Spilt drinks run forward on the floor of our robot's goods bay, and just ahead of it runs the door's track. Something has to dam the front so that the liquid goes to the drain in the floor instead.

All radii are from the robot's vertical axis, heights from the ground. The ABS liner is open at the front, where it is cut to radius 217 mm, and is about 289 mm wide outside, with its lower corners rounded to 8 mm. Its floor is 3 mm thick; the underside is 313.5 high at the front centre and rises 1 degree toward the back. The drain's flange is bonded under it at the front centre and reaches out to radius 207. The door's curved pane passes at radius 223, and the soft profile on its closing edge at 221.9. Its lower rail reaches radius 221 on the inside, up to a height of 313, and radius 206 up to 304.5; screws on that rail, at radius 215, come up to 309. The lower edge of the bay's visible opening is at 327, and goods slide in over it.

Joint must be watertight, washed with household cleaner. 2,000 a year.

The dam is a curved angle section in moulded ABS, the liner's own material, so both bond well with acrylic adhesive. A separate piece keeps the liner's mould simple, since the liner draws off toward its open front.

A 2 mm wall stands ahead of the liner's edge and ends at 327 mm, level with the opening, so goods don't catch on it. That leaves a dam about 10 mm high above the floor. Its outer face leans out to radius 220.2 at the top, nearly 3 mm inside the moving pane and about 1.7 mm inside its soft edge, and a 3 mm round at its lower edge widens the gap to the door's rail.

A foot reaches about 9 mm back under the liner's floor for the bond, and stops 1 mm short of the drain's flange. Its top follows the 1 degree slope while its underside is level. The wall's inner face stands 1 mm ahead of the liner's edge, and the closed adhesive bead lies in that gap. At the liner's rounded corners the foot doesn't touch it, so there the bead alone seals; it must run on up the side walls' front edges to the top of the dam. The arc covers 42 degrees to each side, just past the liner's side walls.

CAD program (CadQuery, mm):

```python
"""Sill. A dam across the liner's front, up to the frame's opening. It keeps spills out of the door's track and leads them to the drain."""

from math import cos, degrees, radians, sin, tan
import cadquery as cq

DRAFT = 1  # degrees: the slope of the liner's floor, and the lean of the dam's inner face
FRAME_Z = 511
OPENING = (282, 368)


def around(angle, radius):
    """The place at that angle from the front."""
    return radius * sin(radians(angle)), -radius * cos(radians(angle))


LINER_BACK = 155
LINER_EDGE = 217
LINER_LOW = 320
SILL_TOP, SILL_WALL, SILL_FOOT, SILL_ANGLE = FRAME_Z - OPENING[1] / 2, 2, 10, 42
SILL_ROUND = SILL_WALL / 2  # ahead of the liner's edge; the adhesive's bead lies in it
SILL_RADIUS = LINER_EDGE + SILL_ROUND
LEFT = (1, 0, 0)


def sloping(y, z, angle):
    """The plane through y and z that rises toward the back."""
    return cq.Plane(origin=(0, y, z), xDir=LEFT, normal=(0, -sin(radians(angle)), cos(radians(angle))))


def height(plane, y):
    """The z of a sloping plane at y."""
    return plane.origin.z - (y - plane.origin.y) * plane.zDir.y / plane.zDir.z


LINER_FLOOR = sloping(LINER_BACK, LINER_LOW, DRAFT)
SILL_LOW = height(LINER_FLOOR, -SILL_RADIUS) - SILL_WALL


def sill_room(more, lean=DRAFT):
    """What the sill shuts in, grown by so much."""
    low, radius = SILL_LOW - more, SILL_RADIUS + more
    above = cq.Workplane(LINER_FLOOR).workplane(offset=-more).rect(1000, 1000).extrude(100)
    return (
        cq.Workplane("YZ")
        .polyline([(0, low), (radius, low), (radius + 30 * tan(radians(lean)), low + 30), (0, low + 30)])
        .close()
        .revolve(360, (0, 0, 0), (0, 1, 0))
        .intersect(above)
        .faces("<Z")
        .edges()
        .fillet(SILL_ROUND + more)
    )


def sector(z, inner, outer, half_angle):
    """The outline of a piece of a ring at z, centred on the front."""
    return (
        cq.Workplane("XY", origin=(0, 0, z))
        .moveTo(*around(-half_angle, outer))
        .threePointArc(around(0, outer), around(half_angle, outer))
        .lineTo(*around(half_angle, inner))
        .threePointArc(around(0, inner), around(-half_angle, inner))
        .close()
        .val()
    )


outlines = [
    sector(z, SILL_RADIUS - SILL_FOOT - lean, SILL_RADIUS + SILL_WALL + lean, SILL_ANGLE + degrees(lean / SILL_RADIUS))
    for z, lean in ((SILL_LOW, -0.2), (SILL_TOP, 0.2))
]
sill = (
    cq.Workplane(obj=cq.Solid.makeLoft(outlines, True))
    .faces("<Z")
    .edges("<Y")
    .fillet(SILL_ROUND + SILL_WALL)
    .cut(sill_room(0))
)

result = sill
```
